Loaded flight bars are set down beside a plating line on stands level with the tank rims, and this beam is one side of such a stand. From the axis of its post, a 60 × 60 × 3 mm steel tube cut at 45° on top, it runs 1139 mm to a 6 mm plate that hangs on the end tank; on top it carries two plastic saddles with M8 threads in their undersides at 78 and 122 mm, and at 398 and 442 mm. Each saddle bears 75 kg, acid drips from the racks, and the yearly need is 40.

With 736 N on each saddle, the far end carries 336 N, and the bending under the second saddle is 336 N × 719 mm = 242 N m.

I choose the post's own section, 60 × 60 × 3 mm S235 tube. The two then meet in a 45° mitre that closes both tubes with one weld. Even with the screw holes taken out, the stress is about 25 MPa.

The saddles are screwed from below, since their tops must stay clear for the bars. Each screw has a 9 mm hole in the upper wall and a 16 mm hole in the lower one, straight beneath. The 13 mm screw head passes through the lower hole and seats inside the tube, so an ordinary M8 × 25 does the job and no long bolt has to squeeze the tube.

The far end is sawn square for the plate. The beam is painted.

The model, in CadQuery:

```python
"""Stand beam. Lies along Z from the axis of its post, with its upper side on +X."""

import cadquery as cq

BOTH = (-1, 1)
PLATE_T = 6
CLEAR = {4: 4.5, 5: 5.5, 6: 6.6, 8: 9, 10: 11, 12: 13.5, 16: 17.5}  # ISO 273 medium

RAIL_L = 6000
RAILS = 6
RAIL_START = -1000
RAIL_END = RAIL_START + RAILS * RAIL_L
LINE_MID = (RAIL_START + RAIL_END) / 2
TANKS = 13
STATION_PITCH = 790
CROSS_RIM_W = 100
RIM_L, RIM_GAP = 3 * STATION_PITCH + CROSS_RIM_W, 10  # a tank grows 7.4 mm in 20 K
TANK_PITCH = RIM_L + RIM_GAP
TANK_YS = [LINE_MID + (k - TANKS // 2) * TANK_PITCH for k in range(TANKS)]
SADDLE_SCREW = 22
STAND_W = 60
STAND_POST_Y = -260
ACCESS_D = 16
STAND_WALL = 3
STAND_END = TANK_YS[0] - RIM_L / 2 - PLATE_T
BAR_Y = 160


def bar(w, r, start, end):
    """A square bar along Z with rounded corners."""
    return (
        cq.Workplane("XY", origin=(0, 0, start))
        .rect(w, w)
        .extrude(end - start)
        .edges("|Z")
        .fillet(r)
    )


length = STAND_END - STAND_POST_Y
tube = bar(STAND_W, 2 * STAND_WALL, -STAND_W, length).cut(
    bar(STAND_W - 2 * STAND_WALL, STAND_WALL, -STAND_W, length)
)

# the start is mitred at 45 degrees about Y
over = 2 * STAND_W
mitre = (
    cq.Workplane("XZ")
    .polyline([(-over, -over), (over, -over), (-over, over)])
    .close()
    .extrude(STAND_W, both=True)
)

screws = [end * BAR_Y + k * SADDLE_SCREW - STAND_POST_Y for end in BOTH for k in BOTH]
spots = [(0, z) for z in screws]
screw_holes = (
    cq.Workplane("YZ", origin=(STAND_W / 2, 0, 0))
    .pushPoints(spots)
    .circle(CLEAR[8] / 2)
    .extrude(-STAND_WALL)
)
# lets the screws' heads through
access_holes = (
    cq.Workplane("YZ", origin=(-STAND_W / 2, 0, 0))
    .pushPoints(spots)
    .circle(ACCESS_D / 2)
    .extrude(STAND_WALL)
)

result = tube.cut(mitre).cut(screw_holes).cut(access_holes)
```
